Compressed air enters each ejector of a vacuum gripper through this nozzle, which turns it into a fast jet. Lengths count downstream from the supply-side face of the metal sleeve that holds it.

- Seat: a 7 H7 bore through the sleeve. Upstream of the face there is free room 11.7 mm across and 7 mm long.
- The jet enters a mixing tube whose 4.3 mm mouth lies at 10.5 mm, on the same axis. Air to be drawn in must reach the jet between nozzle and tube, within the 7 mm bore.
- Supply: 4 to 6 bar, filtered. At 5 bar one nozzle may use 105 l/min of free air.
- The jet should leave at about half an atmosphere, absolute.
- It must stay put under supply pressure, without a separate fastener.
- Three per gripper, 3,000 a year.

Air use sets the throat. At 1.3 mm its 1.33 mm² passes 94 l/min at 5 bar. To leave at about 0.5 bar absolute, the jet must expand to roughly Mach 2.3, so the bore widens to 1.9 mm at an included angle of 12°.

The 7.1 mm shank is pressed into the 7 mm bore for 6 mm. A 9 mm collar lies on the supply side, so the air pushes the nozzle home. Beyond the shank the outside tapers to 3.4 mm and ends at 9 mm. That leaves 1.5 mm before the mixing tube, with room round the tip for the drawn air.

Moulded acetal suits this small repeated bore. The mould parts at the collar, which keeps the press seat free of a seam, and the pins for inlet and exit cone meet in the throat.

The model, in FreeCAD:

```python
"""Drive nozzle."""

from math import radians, tan
import FreeCAD as App
import Part
from FreeCAD import Vector

NOZZLE_SEAT, NOZZLE_PRESS, NOZZLE_COLLAR_D, NOZZLE_COLLAR_T, NOZZLE_SHANK, NOZZLE_L = 7, 0.1, 9, 1.2, 6, 9  # the drive air presses it onto its collar
NOZZLE_TIP_D, NOZZLE_INLET, NOZZLE_INLET_L, NOZZLE_THROAT, NOZZLE_EXIT = 3.4, 4, 4, 1.3, 1.9
NOZZLE_INLET_CONE, NOZZLE_EXIT_CONE = 60, 12  # a Laval nozzle for Mach 2.3; included angles


def half_section(points):
    """The outline (radius, height) of a piece that is round about z."""
    corners = [Vector(r, 0, z) for r, z in points]
    return Part.Face(Part.makePolygon(corners + corners[:1]))


shank = (NOZZLE_SEAT + NOZZLE_PRESS) / 2
inlet_end = NOZZLE_INLET_L - NOZZLE_COLLAR_T
throat_start = inlet_end + (NOZZLE_INLET - NOZZLE_THROAT) / 2 / tan(radians(NOZZLE_INLET_CONE / 2))
throat_end = NOZZLE_L - (NOZZLE_EXIT - NOZZLE_THROAT) / 2 / tan(radians(NOZZLE_EXIT_CONE / 2))

nozzle = half_section([(NOZZLE_INLET / 2, -NOZZLE_COLLAR_T), (NOZZLE_COLLAR_D / 2, -NOZZLE_COLLAR_T), (NOZZLE_COLLAR_D / 2, 0), (shank, 0),
                       (shank, NOZZLE_SHANK), (NOZZLE_TIP_D / 2, NOZZLE_L), (NOZZLE_EXIT / 2, NOZZLE_L),
                       (NOZZLE_THROAT / 2, throat_end), (NOZZLE_THROAT / 2, throat_start),
                       (NOZZLE_INLET / 2, inlet_end)]).revolve(Vector(0, 0, 0), Vector(0, 0, 1), 360)

result = nozzle
Part.show(result)
```
